This is the pressure tube of a lift cylinder that stands inside a square mast.

- A piston with 50 mm seals runs in it over 800 mm, at up to 0.4 m/s and 240,000 lifts a year.
- It is clamped endwise between a head and a cover whose faces stand 929 mm apart. Each has a 49.8 mm spigot that enters the tube, and the head's carries an O-ring that stands out to 51 mm.
- The piston's seal lip measures 50.6 mm when free and enters from an end.
- From the tube's axis the mast's walls are 28 mm away, and four tie rods in the corners come within 28.6 mm.
- Air is at 4.5 bar, or 6 bar if a regulator fails.

150 a year are needed.

Drawn cylinder tube comes with a finished bore, so the barrel only needs sawing to 929 mm and work on its ends. At 54 mm outside it keeps 1 mm from the mast's walls. The 2 mm wall is lightly loaded: 0.6 MPa x 50 / (2 x 2) gives 7.5 MPa.

The ends matter most, since a sharp edge would cut the seals. Each mouth is countersunk to 52 mm, wider than the 51 mm O-ring, and runs into a shallow ground lead-in that ends 2 mm deep. A rim 1 mm wide remains to seat on head and cover. Plain aluminium would wear under the seals at this number of strokes, so the tube is hard anodised to 25 µm.

The model, in build123d:

```python
"""Barrel."""

from math import acos, sin, tan
from build123d import *

MAST_Z = 933
LIFT_UP, LIFT_DOWN = 170, 630  # the piston's travel up and down from PISTON_Z
BORE = 50
BARREL_D = 54
HEAD_H = 90
HEAD_SPIGOT = 12
COVER_SPIGOT = 10
PISTON_H = 36
BUMPER_T = 12
LEAD, LEAD_L, BARREL_MOUTH = 0.5, 2, 52  # ground lead-ins for the seals on barrel and rods; the barrel is countersunk too
BARREL_Z = MAST_Z + HEAD_H
STOP_TUBE = (49, 29, 47)  # keeps piston and rod bush apart, so that the rod cannot cock
PISTON_Z = BARREL_Z + HEAD_SPIGOT + STOP_TUBE[2] + BUMPER_T + LIFT_DOWN
COVER_Z = PISTON_Z + PISTON_H + LIFT_UP + BUMPER_T + COVER_SPIGOT
BASE = (Align.CENTER, Align.CENTER, Align.MIN)
CUT = Mode.SUBTRACT
UP = (0, 0, 1)
DOWN = (0, 0, -1)


def on(point, way=UP, x=None):
    """The place at a point whose Z looks along way."""
    return Plane(origin=point, x_dir=x, z_dir=way).location


def outline(points, plane=Plane.XY):
    """A polygon as a sketch; a third number rounds that corner."""
    corners = [Vector(p[0], p[1]) for p in points]
    if sum(a.cross(b).Z for a, b in zip(corners, corners[1:] + corners[:1])) < 0:
        return outline(points[::-1], plane)
    arcs = []
    for point, before, here, after in zip(points, corners[-1:] + corners[:-1], corners, corners[1:] + corners[:1]):
        back, ahead, radius = (before - here).normalized(), (after - here).normalized(), point[2] if len(point) > 2 else 0
        half = acos(max(-1, back.dot(ahead))) / 2
        crown = here + (back + ahead).normalized() * (radius / sin(half) - radius) if radius else None
        arcs.append((here + back * (radius / tan(half)), crown, here + ahead * (radius / tan(half))))
    edges = []
    for arc, following in zip(arcs, arcs[1:] + arcs[:1]):
        if arc[1] is not None:
            edges.append(Edge.make_three_point_arc(*arc))
        if (following[0] - arc[2]).length > 1e-6:
            edges.append(Edge.make_line(arc[2], following[0]))
    return Sketch([plane * Face(Wire(edges))])


def spin(profile, mode=Mode.ADD):
    """Revolves (radius, z) points about Z."""
    revolve(outline(profile, Plane.XZ), Axis.Z, mode=mode)


BARREL_L = COVER_Z - BARREL_Z
BARREL_LEADS = [[(BORE / 2 + LEAD, 0), (BORE / 2, LEAD_L)], [(BORE / 2, BARREL_L - LEAD_L), (BORE / 2 + LEAD, BARREL_L)]]

sink = (BARREL_MOUTH - BORE) / 2
with BuildPart() as barrel:
    spin([(BARREL_D / 2, BARREL_L), (BARREL_D / 2, 0), *BARREL_LEADS[0], *BARREL_LEADS[1]])
    with Locations(on((0, 0, 0), UP), on((0, 0, BARREL_L), DOWN)):
        Cone(BARREL_MOUTH / 2, BORE / 2 - sink, 2 * sink, align=BASE, mode=CUT)

result = barrel.part
```
